Two of a robot arm's joints end in an open barrel of 148.4 mm outside diameter, with a drive board and its plugs inside. A cap closes each barrel and comes off for service. The barrel's rim is cut at 18°, higher on the side where the next link branches off. Heights are along the barrel's axis, from the point where the rim's plane crosses it. Four bosses with M3 threads, 7 mm deep, stand 65 mm from the axis: two at 11 mm height, 50° to either side of the branch, and two at -20 mm, 144° to either side. The barrel is 137 mm inside, and a round pocket of 10 mm diameter over each boss cuts into its wall. The board's cables reach 25 mm up and, towards the branch, 64 mm out from the axis. The cap carries no load but takes knocks and coolant drips. The yearly number is 120.

The slanted rim makes the cap about 60 mm deep at the back and 12 mm at the branch. With 120 a year, it is printed in PA12 powder, smoothed and painted; a mould for this shape would cost too much for each piece.

The flat top is 36 mm up. With a 2.5 mm wall, that leaves 8 mm above the cables. Round the rim runs a belt of 149 mm diameter, just proud of the barrel, so a small mismatch doesn't show. Above it the crown tapers by 5° to 136 mm.

Each screw sits at the bottom of a 6.2 mm well, on a 4 mm floor over its boss. At 65 mm from the axis, the wells would break out through the crown's upper edge, so each opens into a notch there. A driver reaches all four screws from above.

The rim is a plain butt joint. Left dry, it would let coolant creep in, and a well that faces up would fill and leak past its screw to the board. So each time the cap goes on, it is bedded in oil-resistant, neutral-cure silicone sealant: a 2 mm bead round the rim and a 1 mm bead on each boss, round its thread. The sealant cures for a day before coolant may reach it. For service, the screws come out and a thin blade cuts the sealant round the rim. It goes in no more than 6 mm, as cables lie 10 mm in towards the branch. The old sealant is scraped off before the cap goes back.

The part in build123d (millimetres):

```python
"""Large cap. Heights count from the mouth of the barrel's housing, 135 mm below the point where the rim's plane crosses the axis; the branch is at +x."""

import math
from dataclasses import dataclass
from functools import cache
from build123d import *

CREASE = 1.2
CAP_WALL = 2.5
CAP_DRAFT = 5


@dataclass(frozen=True)
class Seam:
    """Where two links meet: a spigot in a socket, a pin that clocks it, a ring of countersunk screws under a bright band, and a rubber ring."""
    name: str
    r: float
    socket: float
    bore: float
    band: float
    gap: float
    screw: tuple  # thread, length, count


@dataclass(frozen=True)
class Wiring:
    """The leads of a drive board, in the board's frame. A flat plug's place is its back, when it is pushed home.."""
    power: tuple  # diameter of a core, pitch, height over the board
    lane: float  # of the power cores in the tube, toward their terminals
    terminals: tuple  # for the lugs of the cores that pass the tube: radius, pitch
    branch_plug: tuple  # it points to +x
    motor: tuple  # diameter of a core, pitch, height over the board
    motor_plug: tuple  # it points to -x
    bus_x: tuple  # upright plugs, for the tube's and the branch's side
    brake_plug: tuple
    encoder_plug: tuple


@dataclass(frozen=True)
class Joint:
    """One size of arm joint. Heights count from the housing's mouth toward its cap."""
    name: str
    seam: Seam
    axis: float  # height of the branch
    face: float  # from the barrel's axis to the branch's end
    crown: float  # from the branch's axis to the cap's top
    crown_r: float
    rim: tuple  # the cap's lower edge: depth under the top, slant
    belt: tuple  # the upper edge of the cap's belt
    crease: tuple  # the step round the barrel: drop under the branch's axis at the side and at the back
    cap_screws: tuple
    wall: float
    seat: tuple  # reducer flange: radius, from, to
    bolts: tuple  # reducer to housing: thread, length, count, radius
    case: tuple  # reducer body: radius, top
    output: tuple  # output ring: radius, height
    output_bolts: tuple
    flexspline: tuple  # radius, width of the teeth
    motor: tuple  # stator: radius, bore radius, length
    motor_bolts: tuple
    bearing: tuple  # bore, outside, width, inner ring's outside
    shaft_seal: tuple  # on the rotor shaft: bore, outside, width
    hub_seal: tuple  # on the wave generator's hub
    shaft_bore: float
    tube: tuple  # encoder tube: outside, bore
    tube_bearing: tuple
    brake: tuple  # radius, height, screw circle radius, screw length
    board: tuple  # radius, screw circle radius, standoff length, radius of the cable hole
    lead: tuple  # the motor leads' hole: radius of its place, diameter
    wiring: Wiring
    ratio: int

    top = property(lambda j: j.axis + j.crown)
    room = property(lambda j: j.seam.r - j.wall)
    ring_top = property(lambda j: j.seat[1] + j.bolts[1] + 1)
    bearing_z = property(lambda j: j.case[1] + j.shaft_seal[2] - 1)
    shield_top = property(lambda j: j.bearing_z + j.bearing[2])
    stator_z = property(lambda j: j.shield_top + 3)
    back_z = property(lambda j: j.stator_z + j.motor[2] + 2)
    motor_top = property(lambda j: j.back_z + j.bearing[2] + 2)
    brake_top = property(lambda j: j.motor_top + j.brake[1])
    motor_ring_z = property(lambda j: j.brake_top + 0.3)
    output_ring_z = property(lambda j: j.motor_ring_z + RING_T + RING_GAP)
    tube_bearing_z = property(lambda j: j.output_ring_z + RING_T + RING_GAP)
    tube_top = property(lambda j: j.tube_bearing_z + j.tube_bearing[2] + 0.7)
    carrier_top = property(lambda j: j.brake_top + 11.5)
    rings_r = property(lambda j: (j.brake[0] - 8, j.tube_bearing[0] / 2 + 5))  # of the motor's and the output's encoder ring
    board_z = property(lambda j: j.motor_top + j.board[2])
    hub_r = property(lambda j: j.bearing[0] / 2 - 0.5)
    flat = property(lambda j: j.hub_r - 0.6)  # on both ends of the rotor shaft


LARGE_SEAM = Seam("Large", 73, 67.5, 60, 11, 6, (4, 12, 12))
RING_T = 4
RING_GAP = 0.5
ARM_WIRING = Wiring(power=(3.8, 7.2, 4.2), lane=2.1, terminals=(32, 13), branch_plug=(22, 24), motor=(2.4, 3.5, 2.6), motor_plug=(-34.5, -26), bus_x=(21, 31), brake_plug=(-35, -9), encoder_plug=(-23, -7))
LARGE = Joint("Large", LARGE_SEAM, axis=79, face=102, crown=92, crown_r=68, rim=(36, 18), belt=(20, 12), crease=(0, 61), cap_screws=(50, 144), wall=4.5,
              seat=(67, 6, 16), bolts=(5, 20, 12, 62), case=(56, 48), output=(52, 20), output_bolts=(6, 16, 12, 33), flexspline=(41, 14),
              motor=(47, 31, 38), motor_bolts=(4, 70, 4, 51.5), bearing=(25, 37, 7, 28.8), shaft_seal=(25, 32, 4), hub_seal=(28, 35, 4), shaft_bore=20,
              tube=(18, 15), tube_bearing=(17, 23, 4, 19.4), brake=(33, 18, 29, 30), board=(46, 41.5, 35, 12.5), lead=(31, 8), wiring=ARM_WIRING, ratio=120)
CLEARANCE = {2.5: 2.9, 3: 3.4, 4: 4.5, 5: 5.5, 6: 6.6, 8: 9, 10: 11}  # ISO 273, medium
Y = Vector(0, 1, 0)


def sin(degrees):
    return math.sin(math.radians(degrees))


def cos(degrees):
    return math.cos(math.radians(degrees))


def tan(degrees):
    return math.tan(math.radians(degrees))


def lifted(places, by):
    return [at * Pos(0, 0, by) for at in places]


def spun(*outline):
    """The solid that an outline of (radius, height) or (radius, height, chamfer) gives about z."""
    corners, points = [Vector(p[0], 0, p[1]) for p in outline], []
    for k, p in enumerate(outline):
        ways = (corners[k - 1] - corners[k], corners[(k + 1) % len(corners)] - corners[k])
        points += [corners[k] + way.normalized() * p[2] for way in ways] if len(p) > 2 else [corners[k]]
    return Solid.revolve(Face(Wire.make_polygon(points)), 360, Axis.Z)


def turned(*outline, at=(Location(),), mode=Mode.ADD):
    with Locations(*at):
        add(spun(*outline), mode=mode)


def sleeve(r0, r1, z0, z1, **how):
    turned((r0, z0), (r1, z0), (r1, z1), (r0, z1), **how)


def drilled(places, d, depth, above=0.0):
    sleeve(0, d / 2, -depth, above, at=places, mode=Mode.SUBTRACT)


def slanted(j, edge):
    """The plane of one of the cap's edges: it rises toward the branch."""
    return Plane((0, 0, j.top - edge[0]), x_dir=Y, z_dir=(-sin(edge[1]), 0, cos(edge[1])))


def cap_bosses(j):
    r = j.crown_r - 3
    return [Pos(r * cos(a), r * sin(a), round(j.top - j.rim[0] + (r * cos(a) - 5) * tan(j.rim[1]) - 1)) * Rot(0, 0, a) for b in j.cap_screws for a in (b, -b)]


@cache
def make_cap(j):
    r, low = j.seam.r + CREASE + 0.3, j.top - j.rim[0] - (j.seam.r + 6) * tan(j.rim[1])
    knee = j.top - (j.seam.r - 0.5 - j.crown_r) / tan(CAP_DRAFT)
    knee = max(knee, low + 1)
    wide = j.crown_r + (j.top - knee) * tan(CAP_DRAFT)
    with BuildPart() as cap:
        sleeve(0, r, low, j.top)
        split(bisect_by=slanted(j, j.belt), keep=Keep.BOTTOM)
        turned((0, low), (wide, low), (wide, knee), (j.crown_r, j.top), (0, j.top))
        fillet(cap.faces().sort_by(Axis.Z)[-1].edges(), 2)
        turned((0, low), (wide - CAP_WALL, low), (wide - CAP_WALL, knee), (j.crown_r - CAP_WALL + 0.2, j.top - CAP_WALL), (0, j.top - CAP_WALL), mode=Mode.SUBTRACT)
        split(bisect_by=slanted(j, j.rim), keep=Keep.TOP)  # a butt joint, bedded in silicone sealant, as are the bosses
        notch = 8 + j.seam.r / 12
        for at in cap_bosses(j):  # a well for each screw, which opens to a notch at the top edge
            height = j.top - at.position.Z
            sleeve(0, 4.4, 0, height - notch, at=[at])
            with BuildSketch(Plane(at).offset(height - notch - 1)):
                Circle(4.4)
                Rectangle(10, 8.8, align=(Align.MAX, Align.CENTER), mode=Mode.INTERSECT)
                with Locations((0.7, 0)):
                    Rectangle(2, 8.8)
            extrude(amount=notch - 1)
            with BuildSketch(Plane(at).offset(height - notch)):
                with Locations((5, 0)):
                    SlotCenterToCenter(10, 6.4)
            extrude(amount=notch + 1, mode=Mode.SUBTRACT)
        drilled(lifted(cap_bosses(j), 4), 6.2, 0, above=j.top)
        drilled(cap_bosses(j), CLEARANCE[3], 0, above=4)
    return cap.part


result = make_cap(LARGE)
```
